- Roll-control surface of a survey drone's left wing.
- Opening in the wing: 500 mm along the hinge line. The wing's rear face stands 0.8 mm ahead of that line.
- The hinge line lies 1 mm under the top skin. Behind it the wing's section, about 17 mm deep there, runs on for 60 mm at the inboard end and 55 mm at the outboard end.
- Travel: 22° up, 28° down.
- Three hinges, at 30, 255 and 470 mm from the opening's inboard end. Each leaf is 16 mm wide and reaches 13 mm aft, with a 3 mm knuckle.
- Control horn, 210 mm from the same end: its base is 14 x 17 x 1.6 mm, seated 12 mm below the hinge line, from 10 to 27 mm aft.
- Air load at full travel: 0.24 N m about the hinge.
- Outdoor use; 300 a year.

At 17 mm deep and under 60 mm long, the section is too slim to be worth hollowing. I mould it solid in foam, 496 mm long, which leaves 2 mm free at each end.

Because the hinge line is near the top skin, downward travel swings the lower nose toward the wing. The nose therefore starts 0.8 mm behind the hinge line, stays upright for 1.8 mm below it, then slopes back at 30°. At 28° down that slope is still 2° short of upright, so it never meets the wing's face.

The hinge recesses are moulded into the top, 16.6 mm wide and reaching 13.5 mm behind the hinge line, so the leaves drop in and locate themselves. The horn has a recess in the underside, about 3 mm deep, with 0.3 mm of room at each side for glue. The trailing edge is 3 mm thick, so that the foam can fill it. Twist between the horn and the outboard end is still to be tested.

CAD program (CadQuery, mm):

```python
"""Left aileron, drawn in its place on the wing.

x runs outboard from the aircraft's middle, y aft from the wing's leading edge, z up from its chord line.
The opening's inboard end is at x = 480.
"""

import math
import cadquery as cq


class WING:
    span, nose, chord, thick, camber = (130, 1100), (0, 0), (286, 244), 0.12, 0.03
    hinge, flap, hinges, horn, horn_seat = 0.78, (480, 980), (510, 735, 950), 690, 12  # aileron


TRAILING_EDGE = 3  # blunt, for the foam to fill it
HINGE_DEPTH, HINGE_GAP, HINGE_LAND, HINGE_BEVEL, FLAP_GAP = 1, 0.8, 1.8, 30, 2
HINGE_W = 16
HINGE_LEAF = 13
HINGE_KNUCKLE = 3
HORN_W = 14
HORN_Y = (10, 27)


def slab(x0, x1, y0, y1, z0, z1):
    return cq.Workplane().box(x1 - x0, y1 - y0, z1 - z0, centered=False).translate((x0, y0, z0))


def station(panel, x):
    """The nose's y and the chord at x."""
    t = (x - panel.span[0]) / (panel.span[1] - panel.span[0])
    return [a + (b - a) * t for a, b in (panel.nose, panel.chord)]


def height(f, side, chord, thick, camber, edge=TRAILING_EDGE):
    """NACA four-digit section with a blunt trailing edge: z at the share f of the chord, above (1) or below (-1)."""
    half = 5 * thick * (0.2969 * math.sqrt(f) - 0.126 * f - 0.3516 * f**2 + 0.2843 * f**3 - 0.1036 * f**4)
    mean = camber * ((0.8 * f - f * f) / 0.16 if f < 0.4 else (0.2 + 0.8 * f - f * f) / 0.36)
    return chord * (mean + side * half) + side * f * edge / 2


def foil(chord, thick, camber, edge=TRAILING_EDGE, count=14):
    shares = [(k / count) ** 2 for k in range(count + 1)]
    return [(f * chord, height(f, side, chord, thick, camber, edge)) for side, run in ((1, shares[::-1]), (-1, shares[1:])) for f in run]


def skin_at(panel, x, f, side):
    nose, chord = station(panel, x)
    return cq.Vector(x, nose + f * chord, height(f, side, chord, panel.thick, panel.camber))


def panel_section(panel, x):
    nose, chord = station(panel, x)
    points = [(nose + u, v) for u, v in foil(chord, panel.thick, panel.camber)]
    return cq.Workplane("YZ", origin=(x, 0, 0)).spline(points, parameters=list(range(len(points)))).close().val()


def straight_skin(panel, x0, x1):
    return cq.Workplane(obj=cq.Solid.makeLoft([panel_section(panel, x0), panel_section(panel, x1)]))


def on_hinge(panel, x):
    """The place on the hinge line at x: its own x runs along the hinge."""
    a, b = (skin_at(panel, s, panel.hinge, 1) - cq.Vector(0, 0, HINGE_DEPTH) for s in panel.flap)
    way = (b - a).normalized()
    origin = a + (b - a) * ((x - a.x) / (b.x - a.x))
    return cq.Location(cq.Plane(origin, way, cq.Vector(0, 0, 1) - way * way.z))


def on_leaf(panel, x):
    """As on_hinge, tilted to lie in the upper face."""
    way = skin_at(panel, x, panel.hinge + 0.01, 1) - skin_at(panel, x, panel.hinge - 0.01, 1)
    return on_hinge(panel, x) * cq.Location((0, 0, 0), (1, 0, 0), math.degrees(math.atan2(way.z, way.y)))


def flap_zone(panel, profile, x0, x1):
    """What lies behind a profile (y, z) round the hinge line, from x0 to x1."""
    behind = (
        cq.Workplane("YZ")
        .polyline([*profile, (120, profile[-1][1]), (120, profile[0][1])])
        .close()
        .extrude(400, both=True)
    )
    return slab(x0, x1, -50, 1100, -60, 60).intersect(
        cq.Workplane(obj=behind.val().moved(on_hinge(panel, panel.horn)))
    )


def leaf_recess(panel, x):
    outline = cq.Workplane(origin=(0, 0, -HINGE_KNUCKLE / 2)).rect(HINGE_W + 0.6, 2 * HINGE_LEAF + 1).val()
    floor = cq.Face.makeFromWires(outline).moved(on_leaf(panel, x))
    return cq.Workplane(obj=cq.Solid.extrudeLinear(floor, cq.Vector(0, 0, 10)))


def flap_outside(panel):
    land, drop = -HINGE_LAND, -40
    profile = [(HINGE_GAP, 20), (HINGE_GAP, land), (HINGE_GAP + (land - drop) * math.tan(math.radians(HINGE_BEVEL)), drop)]
    flap = straight_skin(panel, panel.flap[0] - 10, panel.flap[1] + 10).intersect(
        flap_zone(panel, profile, panel.flap[0] + FLAP_GAP, panel.flap[1] - FLAP_GAP)
    )
    for x in panel.hinges:
        flap = flap.cut(leaf_recess(panel, x))
    return flap


def horn_recess(panel):
    recess = slab(-HORN_W / 2 - 0.3, HORN_W / 2 + 0.3, 0, HORN_Y[1] + 0.5, -panel.horn_seat - 15, -panel.horn_seat)
    return cq.Workplane(obj=recess.val().moved(on_hinge(panel, panel.horn)))


def control_surface(panel):
    return flap_outside(panel).cut(horn_recess(panel))


result = control_surface(WING)
```
